Where a robot's cables pass through its waist, they leave a steel tube at the top and an iron floor at the bottom. Both edges would chafe them. Design one ring that protects the cables at either end.

Datum is the end face of the hole. Each hole is 74 mm in bore and 8 mm deep; the tube is 80 mm outside at its end. The cable trunk is 40 mm thick, in a braided sleeve. It twists by up to 165° either way at every swing and may lean against the edge. The only load is that rubbing. The ring has to stay put without attention, and grease or splash water may reach it. We need 600 a year.

A twisting sleeve calls for a smooth, slippery edge that doesn't wear it. Acetal gives that, and turning from tube needs no mould for a plain ring.

The shank is 7 mm long, so it doesn't touch the bottom of the 8 mm hole. It is 74.5 mm across, 0.5 mm over the hole's bore. A press of 0.1 mm is too little in acetal. For each degree of cooling the ring shrinks by about 0.007 mm more than the metal round it, so such a grip would be gone 14 °C below the temperature at which it was fitted, and sooner once the plastic has crept. The lower ring could then drop out of the floor. 0.5 mm of press lasts for almost 70 °C, which leaves room for creep. An 82 mm flange, 4 mm thick, covers the tube's whole 80 mm rim and sets the depth.

The bore is 62 mm, and about 61.5 mm once the shank is pressed in. This leaves almost 11 mm all round a centred trunk. The shank's wall is 6.25 mm. The bore's mouth has a 3 mm radius on the flange's side, where the cables may lean on it, and its inner end one of 2 mm, for a trunk that bows inside the tube. A chamfer would leave two blunt corners at either place, on which the twisting sleeve would rub.

The part in build123d (millimetres):

```python
"""Tube guard."""

from types import SimpleNamespace as Sizes
from build123d import *

LEAD = 0.8                                     # lead-in of the shank
PRESS = 0.5                                    # on the shank's diameter; acetal loses a smaller one as it cools and creeps
INNER_ROUND, MOUTH_ROUND = 2, 3                # radii of the bore's two edges, on which the sleeve may rub
GUARD = Sizes(bore=62, seat=74, deep=7, flange=(82, 4))           # keeps the cables off the edges of the tube and the floor; seat is the hole's bore


def half_section(profile):
    """(diameter, z) corners, with a chamfer as a third number, as (radius, z) points."""
    spots, points = [Vector(p[0] / 2, p[1]) for p in profile], []
    for i, p in enumerate(profile):
        ends = (spots[i - 1], spots[(i + 1) % len(spots)])
        points += [spots[i] + (end - spots[i]).normalized() * p[2] for end in ends] if len(p) == 3 else [spots[i]]
    return [(p.X, p.Y) for p in points]


def turned(*profile):
    """A round body about Z from the corners of its half section."""
    with BuildPart() as body:
        with BuildSketch(Plane.XZ):
            Polygon(*half_section(profile), align=None)
        revolve(axis=Axis.Z)
    return body.part


TUBE_GUARD = [(GUARD.bore, -GUARD.deep), (GUARD.seat + PRESS, -GUARD.deep, LEAD), (GUARD.seat + PRESS, 0), (GUARD.flange[0], 0), (*GUARD.flange, 1), (GUARD.bore, GUARD.flange[1])]

with BuildPart() as guard:
    add(turned(*TUBE_GUARD))
    for z, r in ((-GUARD.deep, INNER_ROUND), (GUARD.flange[1], MOUTH_ROUND)):
        fillet(guard.edges().filter_by(GeomType.CIRCLE).filter_by_position(Axis.Z, z - 0.01, z + 0.01).sort_by(SortBy.RADIUS)[0], r)

result = guard.part
```
